Four of these curved covers round off the back of a toy robot's head, one at each corner, so we need 120,000 a year. Each sits on a flat beam, 9.9 mm wide, that runs fore and aft, and is held by one snap pin standing up from it.

Datum: the pin's axis and the beam's top face. The pin is 4.9 mm thick with ribs to 5.08 mm. It rises 10 mm, has a 6.2 mm collar for the first 0.9 mm, and ends in a springing lip 5.8 mm across. The head's front shell ends in a flat rim 23 mm ahead of the axis; its top edge is 20.7 mm above the beam, and the cover must not stand above it. A box behind that shell comes within 5 mm of the axis on the inboard side and is 10 mm high. Keep within 25 mm inboard, where a lead passes, and within 20 mm at the two lower covers: there the head's chin stands 20.1 mm inboard of the axis, from the rim back to 5 mm ahead of the axis. A child presses the cover on and pulls it off.

One pin alone would let the cover swing, so I use the shell's rim as a stop. The cover is 45.7 mm long and centred on the pin, which leaves its front edge 0.15 mm behind the rim. A turn of about half a degree brings its inboard corner against the rim. Turned the other way, the two lower covers meet the chin after 0.4 degrees, but by the rim alone the upper two would swing about 5 degrees before their outboard corner met it, and their rear end would then stand 2 mm out, with only the pin's friction to hinder that. So there is a rib inside each end, as either end may lie in front. It is 1 mm thick at the top, stands 20 mm from the axis and runs from the skirt to 4.8 mm inboard of the axis and down to the cover's lower edge. The front one has less than 0.3 mm to go to the side of the box, so it meets it within 1 degree.

It is a moulded ABS shell with a 1.6 mm wall, 20 mm high and 25 mm wide, and a 16 mm radius rolls its top over into the outboard skirt. The skirt leans 2 degrees to leave the tool. A 4 mm flange stiffens the free inboard edge.

The pin's boss is 8.9 mm across and merges with the skirt, so it clears the box. Its 5 mm hole ends 9 mm up, where the lip must spring out. From there a 6.6 mm well runs on through the top face, so that steel forms the lip's seat in a straight pull without a slide. Where the well breaks through the curve I widen it by 1 mm toward the skirt, to leave no feather edge.

The model, in CadQuery:

```python
"""Head panel.

The origin is the middle of the inboard edge, on the top face: x runs fore and aft, y outboard, z up.
The pin's axis is at x = 0, y = 20 and the beam's top face at z = -20.
"""

import math
import cadquery as cq

PITCH = 10
HALF = PITCH / 2
PLAY = 0.05  # by which each face stands inside its cell
BEAM = PITCH - 2 * PLAY
HOLE = 5
SEAT = 6.6  # counterbore for a pin's collar or lip
SEAT_DEPTH = 0.9
SOCKET = 8.9  # boss round a pin hole in a panel or case
DRAFT = 0.7
BORE_DRAFT = 0.55  # the least, so that a pin's ribs bear up to the mouths of a beam's hole
WALL = 1.6
PANEL_WIDTH = 30
PANEL_DEPTH = 20
PANEL_R = 16
PANEL_LEAN = 2  # draft of the skirt
PANEL_FLANGE = 4  # along the flat edge
NOTCH = 10  # length at each end of the rim; its depth is HOOD_NOTCH
RUN_OUT = 1
HOOD_LENGTH = 45.8
HOOD_WIDTH = 25
HOOD_NOTCH = 2
HOOD_RIB = 20, 1  # from the pin's axis, and thickness at the top; the front one stops the panel against the box


def slope(height, degrees=DRAFT):
    return height * math.tan(math.radians(degrees))


def turned(*points):
    """A body of revolution about Z through (radius, z) points."""
    return cq.Workplane("XZ").polyline(points).close().revolve(360, (0, 0, 0), (0, 1, 0))


def cone(d, root, tip):
    """A drafted round, d across at z = root and narrower toward z = tip."""
    return turned((0, root), (d / 2, root), (d / 2 - slope(abs(tip - root)), tip), (0, tip))


def drafted(width, height, root, tip):
    """A rectangle at z = root, drawn in by the draft down to z = tip."""
    return cq.Workplane("XY").rect(width, height).extrude(root - tip, taper=DRAFT).mirror("XY").translate((0, 0, root))


def pin_hole(sunk=0.5):
    """The hole through one cell, along Z, counterbored at both ends; the upper counterbore runs on by sunk."""
    step = HALF - SEAT_DEPTH
    lower, upper = [[(HOLE / 2 + slope(step, BORE_DRAFT), way * step), (SEAT / 2, way * step), (SEAT / 2 + slope(end - step), way * end), (0, way * end)]
                    for way, end in ((-1, HALF + 0.5), (1, HALF + sunk))]
    return turned(*reversed(lower), (HOLE / 2, 0), *upper)


def crown(inset=0.0, beyond=0.0):
    """The room under the panel's face, inset from it; it runs on past the ends and the flat edge by beyond."""
    skirt = HOOD_WIDTH - PLAY - inset
    return (
        cq.Workplane("YZ", origin=(-HOOD_LENGTH / 2 - beyond, 0, 0))
        .polyline([
            (-beyond, -inset),
            (-beyond, -2 * PANEL_DEPTH),
            (skirt + slope(PANEL_DEPTH, PANEL_LEAN), -2 * PANEL_DEPTH),
            (skirt - slope(PANEL_DEPTH - inset, PANEL_LEAN), -inset),
        ])
        .close()
        .extrude(HOOD_LENGTH + 2 * beyond)
        .edges("|X").edges(">Z").edges(">Y")
        .fillet(PANEL_R - inset)
    )


def under_rim():
    """All that lies behind the panel's rim."""
    far = 4 * PANEL_DEPTH
    step = HOOD_LENGTH / 2 - NOTCH
    low, high = PLAY - PANEL_DEPTH, PLAY - PANEL_DEPTH + HOOD_NOTCH
    return (
        cq.Workplane("XZ")
        .polyline([
            (-far, high), (-step - 1, high), (1 - step, low),
            (step - 1, low), (step + 1, high), (far, high),
            (far, -far), (-far, -far),
        ])
        .close()
        .extrude(far, both=True)
    )


cell = 0, HOOD_WIDTH - HALF, HALF - PANEL_DEPTH

# flange, pin boss and ribs
inside = (
    drafted(HOOD_LENGTH + 2, WALL, 0, -PANEL_FLANGE).translate((0, WALL / 2, 0))
    .union(cone(SOCKET + slope(-2 * cell[2]), 0, cell[2] - BEAM / 2).translate((0, cell[1], 0)))
)
for x in (-HOOD_RIB[0], HOOD_RIB[0]):
    # as wide as the pin's cell; draft leaves 4.8 inboard at the box
    inside = inside.union(drafted(HOOD_RIB[1], PITCH, 0, -PANEL_DEPTH).translate((x, cell[1], 0)))
inside = inside.intersect(crown(WALL / 2, 2))

shell = (
    crown(0, 1)
    .cut(crown(WALL, 2))
    .union(inside)
    .intersect(
        drafted(HOOD_LENGTH - 2 * PLAY, 2 * PANEL_WIDTH, 0.5, -PANEL_DEPTH - 1)
        .translate((0, PANEL_WIDTH + PLAY, 0))
    )
    .cut(under_rim())
    .cut(pin_hole(PITCH + 1).translate(cell))
)

# down in the curve the counterbore runs out sideways and leaves no feather edge
run_out = cone(SEAT + slope(2 * PITCH), 3 * HALF, HALF - SEAT_DEPTH).translate((0, RUN_OUT, 0))

result = shell.cut(run_out.translate(cell))
```
